The cable sockets of a servo motor turn by hand on fixed necks, and this elbow is the turning part. Heights are from its underside.

- Neck: 13.94 mm across, 9 mm high, with a 1.5 mm O-ring at 6.7 mm height in a groove of 11.7 mm root diameter.
- Below: a spring ring, 14.3 x 17.5 mm, pushes up with 120 N.
- A hardened pin, 3 x 14 mm, retains the elbow. It lies at 2.9 mm height, in the direction of the outlet, with its tip 4.9 mm from the swivel axis.
- Outlet, at right angles to the neck: a bought shell with an M15 x 1 male thread 8 mm long, under a 17 mm collar. Latches stand 1.5 mm beyond the thread.

Eight leads with crimped pins are threaded through. Another elbow turns 25 mm away. The elbow must earth the shell to the spring, and keep out splashes. 40,000 a year.

The shape is hollow and bent, with thin walls, and it must conduct. Zinc die casting gives that at 40,000 a year, with one slide for each bore. The seats are machined, and they and the underside stay free of paint for the earth path.

The neighbour allows 12.5 mm from the swivel axis. Two barrels of 10.5 mm radius meet at a mitre, with flat cheeks 19.4 mm apart. That leaves 2.7 mm of wall beside the 14 mm neck bore and 2.2 mm beside the thread. The neck bore has a chamfer at its mouth for the O-ring, which it squeezes by 0.35 mm, or 23%. On its way to 6.7 mm height the O-ring also crosses the pin's hole, which opens into the bore from 1.4 to 4.4 mm. A sharp edge there could nick the ring, which swells into the hole by up to 0.35 mm, so the edge is rounded by 0.5 mm. A small ball cutter mills it from inside the neck bore, after the hole is bored. The round ends at 4.9 mm height, clear of the ring in its place.

The outlet's axis is 14.5 mm up and its face 20 mm out. The pin's hole then runs below the thread with 2.6 mm of metal between. It is bored 0.02 mm tight. The M15 x 1 thread is 9.5 mm deep, and its core bore goes to 11 mm to clear the latches. Two pockets in the underside, one each side of the pin, core out the thick metal below the outlet.

The part in CadQuery (millimetres):

```python
"""Elbow."""

import math

import cadquery as cq

CORE_DRAFT = 2
ELBOW_R, ELBOW_W, ELBOW_L, ELBOW_AXIS, ELBOW_HEEL, ELBOW_BLEND = 10.5, 19.4, 20, 14.5, 3, 0.6
NECK_D = 14
NECK_L = 9
STOP_D = 3
STOP_L = 14
STOP_AT = 2.9
STOP_ROUND = 0.5  # lets the O-ring pass the pin's hole unhurt
SEAT_D = 15
SEAT_TAP = 9.5
FINE = 1

ELBOW_MOUTH = cq.Plane((0, ELBOW_L, ELBOW_AXIS), (-1, 0, 0), (0, 1, 0))


def elbow_well():
    well = (
        cq.Workplane("XZ")
        .polyline([
            (0, 0),
            ((NECK_D + 1) / 2, 0),
            (NECK_D / 2, 0.5),
            (NECK_D / 2, NECK_L + 0.3),
            (12 / 2, NECK_L + 0.3),
            (11.4 / 2, ELBOW_AXIS + 7),
            (0, ELBOW_AXIS + 7),
        ])
        .close()
        .revolve(360, (0, 0, 0), (0, 1, 0))
        .faces(">Z").edges().fillet(1.5)
    )
    pockets = (
        cq.Sketch()
        .push([(5.1, 12.3), (-5.1, 12.3)])
        .rect(4.8, 9)
        .reset()
        .vertices()
        .fillet(1.5)
    )
    return well.union(cq.Workplane("XY").placeSketch(pockets).extrude(6, taper=CORE_DRAFT))


def elbow_casting():
    """Two mitred barrels with flat cheeks: it swivels about Z and opens toward Y."""
    cheek = ELBOW_W / 2
    cheek_end = -math.sqrt(ELBOW_R**2 - cheek**2)
    barrel = (
        cq.Workplane(ELBOW_MOUTH)
        .moveTo(-ELBOW_R, -ELBOW_AXIS)
        .lineTo(-ELBOW_R, 0)
        .threePointArc((0, ELBOW_R), (ELBOW_R, 0))
        .lineTo(ELBOW_R, -ELBOW_AXIS)
        .close()
        .extrude(-2 * ELBOW_L)
    )
    return (
        cq.Workplane("XY")
        .moveTo(cheek, ELBOW_L)
        .lineTo(cheek, cheek_end)
        .threePointArc((0, -ELBOW_R), (-cheek, cheek_end))
        .lineTo(-cheek, ELBOW_L)
        .close()
        .extrude(ELBOW_AXIS + ELBOW_R + 1)
        .intersect(barrel)
        .edges("|X and <Z").fillet(ELBOW_HEEL)
        .edges()
        .filter(lambda e: e.Center().y < 0 and e.Center().z > ELBOW_AXIS + ELBOW_R / 2)
        .fillet(ELBOW_BLEND)
        .cut(elbow_well())
        .cut(cq.Workplane(obj=cq.Solid.makeCone(
            6.5, 5.4, ELBOW_L, pnt=cq.Vector(0, ELBOW_L, ELBOW_AXIS), dir=cq.Vector(0, -1, 0)
        )))
    )


elbow = (
    elbow_casting()
    .copyWorkplane(cq.Workplane(ELBOW_MOUTH))
    .moveTo(0, 0).circle((SEAT_D - FINE) / 2).cutBlind(-(SEAT_TAP + 1.5 * FINE))
    .moveTo(0, 0).circle(SEAT_D / 2).cutBlind(-SEAT_TAP)
    .moveTo(0, STOP_AT - ELBOW_AXIS).circle((STOP_D - 0.02) / 2).cutBlind(-STOP_L)
    # the edge where the pin's hole opens into the neck bore
    .edges()
    .filter(lambda e: (e.Center() - cq.Vector(0, NECK_D / 2, STOP_AT)).Length < STOP_D / 2)
    .fillet(STOP_ROUND)
)

result = elbow
```
